This is the outer arm of a palletizing robot for 110 kg, 300 a year, working in dust and hose water. Measured from the elbow axis and the robot's middle plane, it turns on two taper bearings 50 × 90 × 21.75 mm whose inner rings stop 51 mm to the right and 89 mm to the left, between fork faces at 65 and 103; 1,025 mm ahead it carries the wrist on two bearings 40 × 68 × 19, stopped 50 mm each side, between ears 124 mm apart; 400 mm behind and 10 mm right of the middle, a 50 mm pin joins it to a rod eye 120 mm across and 40 wide. The drive puts up to 7,000 N m into it about the elbow, seals 50 × 80 × 8 and 40 × 55 × 7 close the bearings' inner sides, seals 70 × 90 × 10 and 50 × 68 × 8 their outer sides, and five lines of 7 to 12 mm must pass from elbow to wrist. Two clamps inside the left wall hold the lines, 262 and 750 mm ahead of the elbow axis and 103 and 43 above it, tilted 3° and 8° down toward the wrist, each by two M6 screws 44 mm apart. The pin's flange, 84 mm across, is held on the tail's left side by two M6 screws 66 mm apart, and a stop buffer 50 mm across, with an M10 stud 28 mm long, stands on top of the tail 250 mm behind the elbow axis.

The bending moment is greatest at the elbow and falls to nothing at the wrist pivot, so the arm is a tapering box: 175 mm deep just ahead of the elbow and about 100 at the tip. It is 116 mm wide with 9 mm walls. The hollow also gives the five lines a protected way. Ductile iron, sand-cast flat over cores, makes box, hubs and tail in one piece.

All bearing seats are bored from the two sides, 0.04 mm under the bearings' size. The hub faces stand 3 mm clear of the fork and of the wrist's ears.

Between the elbow bearings a way 61 mm wide stays open for the lines. The near bearing's boss stands into the hollow, so its seat and seal are closed all round. Three pairs of side windows give access to the cable clamps. The tail is a fork with a 48 mm slot, 4 mm clear of the rod's eye on each side.

The model, in CadQuery:

```python
"""Upper arm."""

import math
import cadquery as cq

UPPER_ARM = 1025
CRANK = 400
X, Y, Z = cq.Vector(1, 0, 0), cq.Vector(0, 1, 0), cq.Vector(0, 0, 1)
DRAFT = 1.5
STOCK = 3  # left on cast faces that are machined
GRIP = 0.04  # of a P7 seat on a bearing's outer ring
LEAD = 0.8  # chamfer at the mouth of a seat with a fit
COARSE = {3: 0.5, 4: 0.7, 5: 0.8, 6: 1, 8: 1.25, 10: 1.5, 12: 1.75, 16: 2, 24: 3}
MOUTH = 0.6  # breaks the edge of a hole that stays open


def circle_of(radius, count, start=0.0):
    return [(radius * math.cos(a), radius * math.sin(a)) for a in (math.radians(start + 360 * k / count) for k in range(count))]


def holes_on(plane, spots, d, depth, thread=0):
    """Holes (at, way, d, depth, thread, sunk) into a plane."""
    return [(plane.toWorldCoords(spot), -plane.zDir, d, depth, thread, 0) for spot in spots]


def through_walls(spots, near, far, depth, d):
    """Holes (x, z) in line through two walls, each drilled from its own side, with a countersink at each mouth."""
    return [(cq.Vector(a, y, b), way, d, depth, 0, d + 2 * MOUTH) for y, way in ((near, Y), (far, -Y)) for a, b in spots]


ELBOW_R = 68
HARNESS_SCREWS = [(22, 0), (-22, 0)]
ROD_Y, EAR_IN, EAR_OUT, CLEVIS_D = -10, 24, 54, 50
TAIL_R = 60
PIN_FLANGE_D = 84
PIN_SCREWS = circle_of(33, 2, 90)
CLEVIS_SLOT = [(-CRANK, 0, 70), (-235, 52, 25), (-235, 125, 25), (-480, 125, 25), (-480, -48, 22)]
CLEVIS_SEATS = [  # at, way, d, height, fit
    (cq.Vector(-CRANK, ROD_Y + EAR_OUT, 0), Y, PIN_FLANGE_D + 4, 5, False),
    (cq.Vector(-CRANK, ROD_Y + EAR_IN - 1, 0), Y, CLEVIS_D, EAR_OUT - EAR_IN + 1, True),
    (cq.Vector(-CRANK, ROD_Y - EAR_IN + 1, 0), -Y, CLEVIS_D, EAR_OUT - EAR_IN + 1, True),
]
CLEVIS_HOLES = holes_on(cq.Plane((-CRANK, ROD_Y + EAR_OUT, 0), (-1, 0, 0), (0, 1, 0)), PIN_SCREWS, 6, 20, thread=16)
ELBOW_BEARING, WRIST_BEARING = (50, 90, 21.75), (40, 68, 19)  # 30210, 32008
NEAR_JOURNAL_Y, FAR_JOURNAL_Y = -51, 89  # the shoulders that the inner rings bear on
UPPER_HALF, UPPER_WALL, TIP_R, TIP_HALF, TIP_SLOT = 58, 9, 54, 59, 21
UPPER_ROWS = [(-205, 14, 62), (-160, 12, 122), (-90, 11, 168), (-10, 12, 192), (90, 17, 192), (230, 27, 181), (400, 18, 161), (600, -1, 129), (800, -24, 92), (920, -38, 68), (1025, -49, 49)]  # x, z0, z1
UPPER_WINDOWS = [[(25, 113, 25), (178, 106, 25)], [(590, 63, 29), (666, 55, 29)], [(836, 29, 25), (914, 21, 25)]]
UPPER_PADS = [(250, 122), (248, 82), (727, 67), (723, 28)]
ELBOW_FACES, ELBOW_GAP = (-62, 100), (-17, 44)
ELBOW_INNER_SEAL, WRIST_INNER_SEAL, ELBOW_CORE, WRIST_CORE = (50, 80, 8), (40, 55, 7), 72, 48  # close each bearing's grease room toward the cable way
UPPER_CLAMPS = [
    cq.Plane((x, UPPER_HALF, z), (math.cos(math.radians(slope)), 0, -math.sin(math.radians(slope))), (0, 1, 0))
    for x, z, slope in ((262, 103, 3), (750, 43, 8))
]
WRIST_JOURNAL_Y = 50
TAIL_BUFFER = cq.Plane.named("XY", (-250, ROD_Y, 72))
UPPER_SEATS = [
    *(s for face, shoulder, way in ((ELBOW_FACES[0], NEAR_JOURNAL_Y, -Y), (ELBOW_FACES[1], FAR_JOURNAL_Y, Y)) for s in (
        (Y * face, way, 2 * ELBOW_R - 8, 5, False),
        (Y * shoulder - way * ELBOW_BEARING[2], way, ELBOW_BEARING[1] - GRIP, abs(face - shoulder) + ELBOW_BEARING[2], True),
        (Y * shoulder - way * (ELBOW_BEARING[2] + ELBOW_INNER_SEAL[2]), way, *ELBOW_INNER_SEAL[1:], True))),
    *(s for way in (-Y, Y) for s in (
        (X * UPPER_ARM + way * TIP_HALF, way, 2 * TIP_R + 4, 5, False),
        (X * UPPER_ARM + way * (WRIST_JOURNAL_Y - WRIST_BEARING[2]), way, WRIST_BEARING[1] - GRIP, TIP_HALF - WRIST_JOURNAL_Y + WRIST_BEARING[2], True),
        (X * UPPER_ARM + way * (WRIST_JOURNAL_Y - WRIST_BEARING[2] - WRIST_INNER_SEAL[2]), way, *WRIST_INNER_SEAL[1:], True))),
    *CLEVIS_SEATS,
]
UPPER_FIXTURE = through_walls(UPPER_PADS, -UPPER_HALF, UPPER_HALF, 15, 8.5) + holes_on(cq.Plane.named("XZ", (0, ROD_Y - 22, 0)), [(-205, 42)], 8.5, 44)  # for the user's equipment
UPPER_HOLES = [*CLEVIS_HOLES, *holes_on(TAIL_BUFFER, [(0, 0)], 10, 38, thread=32),
               *(hole for plane in UPPER_CLAMPS for hole in holes_on(plane, HARNESS_SCREWS, 6.6, UPPER_WALL + 1))]


def corners(points):
    """The circles that round a polygon's corners (a, b, radius), anticlockwise; a hollow corner gets a negative radius."""
    if sum(p[0] * q[1] - q[0] * p[1] for p, q in zip(points, points[1:] + points[:1])) < 0:
        points = points[::-1]
    wheels = []
    for before, (a, b, r), after in zip(points[-1:] + points[:-1], points, points[1:] + points[:1]):
        u = cq.Vector(a - before[0], b - before[1]).normalized()
        v = cq.Vector(after[0] - a, after[1] - b).normalized()
        centre = cq.Vector(a, b) + (v - u).normalized() * (r / math.sqrt((1 + u.dot(v)) / 2))
        wheels.append((centre.x, centre.y, math.copysign(r, u.cross(v).z)))
    return wheels


def belt(wheels, inset=0.0):
    """The outline of a belt laid anticlockwise round circles (a, b, radius)."""
    rights = []
    for (a, b, r), (c, d, s) in zip(wheels, wheels[1:] + wheels[:1]):
        heading = math.atan2(d - b, c - a) - math.asin((s - r) / math.hypot(c - a, d - b))
        rights.append(cq.Vector(math.sin(heading), -math.cos(heading)))
    edges = []
    for k, (a, b, r) in enumerate(wheels):
        c, d, s = wheels[(k + 1) % len(wheels)]
        on, off = (cq.Vector(a, b) + rights[j] * (r - inset) for j in (k - 1, k))
        edges += [
            cq.Edge.makeTangentArc(on, Z.cross(rights[k - 1]), off),
            cq.Edge.makeLine(off, cq.Vector(c, d) + rights[k] * (s - inset)),
        ]
    return cq.Wire.assembleEdges(edges)


def oblong(a0, a1, b0, b1, r):
    return corners([(a0, b0, r), (a1, b0, r), (a1, b1, r), (a0, b1, r)])


def slab(wheels, low, high, edge=0, mid=None, draft=DRAFT):
    """A cast plate from low to high along y (outline in x, z), drafted both ways from mid, its edges rounded."""
    mid = (low + high) / 2 if mid is None else mid
    outlines = [
        belt(wheels, abs(t - mid) * math.tan(math.radians(draft))).moved(cq.Location(cq.Plane.named("XZ", (0, t, 0))))
        for t in sorted({low, mid, high})
    ]
    solid = cq.Solid.makeLoft(outlines, True)
    if not edge:
        return solid
    rims = [e for e in solid.Edges() if any(t != mid and all(abs(p.y - t) < 1e-4 for p in (e.startPoint(), e.endPoint())) for t in (low, high))]
    return solid.fillet(edge, rims)


def drum(a, b, r, low, high, edge=0, mid=None, draft=DRAFT):
    """A round cast boss, placed and drafted like a slab."""
    mid = (low + high) / 2 if mid is None else mid
    side = [(r - abs(t - mid) * math.tan(math.radians(draft)), t) for t in sorted({low, mid, high})]
    points = [cq.Vector(x, y) for x, y in [(0, low), *side, (0, high)]]
    half = cq.Face.makeFromWires(cq.Wire.makePolygon(points, close=True))
    if edge:
        half = half.fillet2D(edge, [v for v in half.Vertices() if v.X > 1e-6 and abs(v.Y - mid) > 1e-6])
    solid = cq.Solid.revolve(half, 360, cq.Vector(0, 0, 0), Y)
    return solid.moved(cq.Location(cq.Vector(a, 0, b), Y, 137))


def tube_section(plane, a0, a1, y0, y1, mid, r):
    """A rounded, drafted section of a hollow arm; the plane's own y runs across the arm."""
    near, far = ((abs(y - mid) * math.tan(math.radians(2))) for y in (y0, y1))
    outline = belt(corners([(a0 + near, y0, r), (a1 - near, y0, r), (a1, mid, 150), (a1 - far, y1, r), (a0 + far, y1, r), (a0, mid, 150)]))
    return outline.moved(cq.Location(plane))


def turned(points, at, way):
    """A tool turned from a half profile (radius, depth), set at a point and facing a way."""
    tool = cq.Workplane("XZ").polyline(points).close().revolve(360, (0, 0, 0), (0, 1, 0))
    return tool.val().moved(cq.Location(cq.Plane(at, normal=way)))


def machine(part, seats, holes):
    """Cuts seats and holes out of a part."""
    for at, way, d, height, fit in seats:
        r = d / 2
        mouth = [(r, height - LEAD), (r + LEAD, height)] if fit else [(r, height)]
        part = part.cut(turned([(0, 0), (r, 0), *mouth, (0, height)], at, way))
    drills = []
    for at, way, d, depth, thread, sunk in holes:
        r = (round(d - COARSE[d] + 0.01, 1) if thread else d) / 2
        if thread:
            mouth = [(d / 2, -0.8), (d / 2, thread), (r, thread)]
        elif sunk:
            mouth = [(sunk / 2, -0.8), (sunk / 2, 0), (r, sunk / 2 - r)]
        else:
            mouth = [(r, -0.8)]
        drills.append(turned([(0, -0.8), *mouth, (r, depth), (0, depth + 0.6 * r)], at, way))
    return part.cut(cq.Compound.makeCompound(drills))


def upper_loft(rows, wall, r):
    half = UPPER_HALF - wall
    return cq.Solid.makeLoft([tube_section(cq.Plane((x, 0, 0), (0, 0, 1), (-1, 0, 0)), z0 + wall, z1 - wall, -half, half, 0, r) for x, z0, z1 in rows])


def upper_arm_outside():
    hub = [(0, 0, ELBOW_R), (116, -44, -50), (236, 44, 13), (-226, 42, 18), (-126, -56, -60)]
    arm = (
        cq.Workplane(obj=upper_loft(UPPER_ROWS, 0, 20))
        .union(drum(UPPER_ARM, 0, TIP_R, -TIP_HALF - STOCK, TIP_HALF + STOCK, 5))
        .union(slab(hub, ELBOW_FACES[0] + 1, UPPER_HALF + 3, 6, 0))
        .union(slab([(0, 0, ELBOW_R - 2), (120, 42, 20), (-110, 40, 20)], -20, ELBOW_FACES[1] - 2, 8, 0))
        .union(drum(0, 0, ELBOW_R - 8, ELBOW_FACES[0] - STOCK, ELBOW_FACES[1] + STOCK, 2, 0))
        .union(slab([(-CRANK, 0, TAIL_R), (-292, -40, -46), (-170, 36, 30)], ROD_Y - EAR_OUT, ROD_Y + EAR_OUT + STOCK, 8, 0))
    )
    for way in (1, -1):  # the tail is of H section
        arm = arm.cut(slab([(-256, 42, 11), (-168, 42, 14)], *sorted((ROD_Y + way * 18, way * 75)), 4, way * 75, draft=3))
    return arm.union(slab(oblong(-282, -218, 40, TAIL_BUFFER.origin.z, 8), ROD_Y - 32, ROD_Y + 32, 4, 0, draft=0.6))


def upper_arm_cores():
    boss = drum(0, 0, ELBOW_R - 8, -UPPER_HALF, ELBOW_GAP[0], 3, -UPPER_HALF)  # stands into the hollow, and closes the near bearing's and its seal's seats all round
    return [
        upper_loft([(-140, 12, 134), *UPPER_ROWS[2:-1], (968, -43, 59)], UPPER_WALL, 12).cut(boss).clean(),
        slab(oblong(-100, 110, -115, 66, 30), *ELBOW_GAP, 8, 0),  # cable way between the bearing bosses
        slab([(a, -b, r) for a, b, r in CLEVIS_SLOT[::-1]], ROD_Y - EAR_IN, ROD_Y + EAR_IN, 5, 0),
        *(slab(window, -95, 95, 0, 0, draft=1) for window in UPPER_WINDOWS),
        slab(corners([(-205, 150, 30), (-135, 85, 30), (-52, 160, 30), (-125, 232, 30)]), -32, 32, 26, 0),  # hand hole in the crown
        slab(corners([(770, 62, 20), (905, 38, 20), (915, 100, 20), (780, 124, 20)]), -22, 22, 18, 0),  # window in the top, behind the tip
        slab(oblong(945, 1120, -100, 100, 30), -TIP_SLOT, TIP_SLOT, 16, 0),  # cable way through the tip
        drum(0, 0, ELBOW_CORE / 2, -95, 135, 0, 0, draft=0.6),
        drum(UPPER_ARM, 0, WRIST_CORE / 2, -95, 95, 0, 0, draft=0.6),
        drum(-CRANK, 0, 21, -95, 80, 0, 0, draft=0.6),
    ]


casting = upper_arm_outside()
for core in upper_arm_cores():
    casting = casting.cut(core)

result = machine(casting, UPPER_SEATS, UPPER_FIXTURE + UPPER_HOLES)
```
